- Closes the rear of a robot joint over its electronics, against dust and splashes. It is removed for service.
- The joint is a barrel, 150 mm outside, with a 5 mm wall. Its end face slants by 13°. Datum: where that face crosses the barrel's axis.
- A branch, 147 mm across, leaves the barrel on its high side, square to the axis. Its top lies 3.5 mm below the end face's highest point, and a 3 mm radius blends it into the barrel.
- A foam gasket 3 mm thick lies on the face and must be squeezed to 2 mm, no more.
- Three columns with M3 threads stand inside on an 88 mm circle, at 60°, 180° and 300° from the barrel's high side. Their ends are square to the axis, 27.5 mm above the datum. Electronics fill the space up to that height.
- The M3 screws come with sealing washers, 7 mm across.
- Loads: hands and light knocks.
- 120 a year, for two joints per robot.

A cup with a slanted rim, inner bosses and an outer bead would need a costly mould, and 120 a year don't justify one. Sintered PA12, dyed black, needs no tool and no draft.

The side wall is 3 mm and the top 2.5 mm. The wall's end presses on the gasket.

Three bosses, 11 mm across, stop on the columns. They set the squeeze: when they touch, the foam is 2 mm thick, however hard the screws are turned. Each screw sits in a 7.5 mm well on a 3 mm floor, with room for its sealing washer.

A bead round the rim stands out 2.5 mm. Its skirt reaches 1.3 mm past the gasket, over the barrel, with 0.6 mm of clearance. It hides the foam and keeps splashes from hitting it directly. The branch limits its length: the skirt's inner edge stays 0.5 mm from the blend, and the screw holes alone let the cap shift by 0.2 mm. A skirt of 2.3 mm would come within 0.05 mm of the blend, so it could catch there and hold the bosses 0.2 mm off the columns, and the foam would then not be squeezed to 2 mm. The top edge is bevelled, 6 mm in and 5 mm down, and the bevel's corners are rounded, since hands and cables touch it.

CAD program (CadQuery, mm):

```python
"""Large cap. z runs up the barrel's axis: the brief's datum is at z = 153.7, and the barrel's high side at +x."""

import math
import cadquery as cq

CLEAR = {3: 3.4, 4: 4.5, 5: 5.5, 6: 6.6, 8: 9, 10: 11, 12: 13.5}
d, rim, top = 150, 171, 190
plate_t, rise, in_z = 6, 25, 39.5
stack, coils, case_end = 25, 6.5, 10
column_pcd, columns = 88, (30, 10, 20)
CAP_SLANT = 13
CAP_WALL = 2.5
CAP_EDGE = 4
CAP_BEAD = 2.5
CAP_SKIRT = 1.3  # past the gasket; a longer one could catch on the branch's blend
CAP_FLOOR = 3  # under a cap screw
GASKET_T, GASKET_SQUEEZE = 3, 1  # closed-cell foam; the cap's bosses stop on the columns
BOARD_T = 1.6
BRAKE_LUG = 2
COLUMN = 3
COLUMN_START = 60

# the stack along the axis
out_z = plate_t - 0.5
seat_z = out_z + rise
input_z = seat_z + in_z
stack_z = input_z + 3
wall_z = stack_z + stack + coils + 1.5
rear_z = wall_z + case_end
reader_z = rear_z + BRAKE_LUG + columns[0]
board_z = reader_z + BOARD_T + columns[1]
boss_z = board_z + BOARD_T + columns[2]

r = d / 2
slant = math.radians(CAP_SLANT)

# The slanted face under the cap, highest at the branch.
rim_plane = cq.Plane(
    origin=(0, 0, rim - r * math.tan(slant)),
    xDir=(math.cos(slant), 0, math.sin(slant)),
    normal=(-math.sin(slant), 0, math.cos(slant)),
)
seat = cq.Workplane(rim_plane).workplane(offset=GASKET_T - GASKET_SQUEEZE)
low = seat.plane.origin.z - r
above_seat = seat.rect(4 * r, 4 * r).extrude(2 * r)

skirt = GASKET_T - GASKET_SQUEEZE + CAP_SKIRT
bead = (
    cq.Workplane("XY", origin=(0, 0, low))
    .circle(r + CAP_BEAD)
    .extrude(top - low)
    .intersect(seat.workplane(offset=-skirt).rect(4 * r, 4 * r).extrude(skirt + CAP_BEAD))
    .edges("%ELLIPSE")
    .fillet(1.2)
)

barrel_end = (
    cq.Workplane("XY", origin=(0, 0, low))
    .circle(r + 0.6)
    .extrude(top - low)
    .cut(above_seat)
)

inner_r, inner_top = r - CAP_WALL - 0.5, top - CAP_WALL
hollow = (
    cq.Workplane("XZ")
    .polyline([
        (0, low),
        (inner_r, low),
        (inner_r, inner_top - CAP_EDGE),
        (inner_r - CAP_EDGE, inner_top),
        (0, inner_top),
    ])
    .close()
    .revolve(360, (0, 0, 0), (0, 1, 0))
)

bosses = (
    cq.Workplane("XY", origin=(0, 0, boss_z))
    .polarArray(column_pcd / 2, COLUMN_START, 360, 3)
    .circle(5.5)
    .extrude(top - boss_z - 1)
)

cap = (
    cq.Workplane("XZ")
    .polyline([
        (0, low),
        (r, low),
        (r, top - CAP_EDGE - 1),
        (r - 1.5 * CAP_EDGE, top),
        (0, top),
    ])
    .close()
    .revolve(360, (0, 0, 0), (0, 1, 0))
    .faces("%CONE")
    .edges("%CIRCLE")
    .fillet(4)
    .intersect(above_seat)
    .union(bead)
    .cut(barrel_end)
    .cut(hollow)
    .union(bosses)
    .copyWorkplane(cq.Workplane("XY", origin=(0, 0, top)))
    .polarArray(column_pcd / 2, COLUMN_START, 360, 3)
    .cboreHole(CLEAR[COLUMN], 7.5, top - boss_z - CAP_FLOOR)
)

result = cap
```
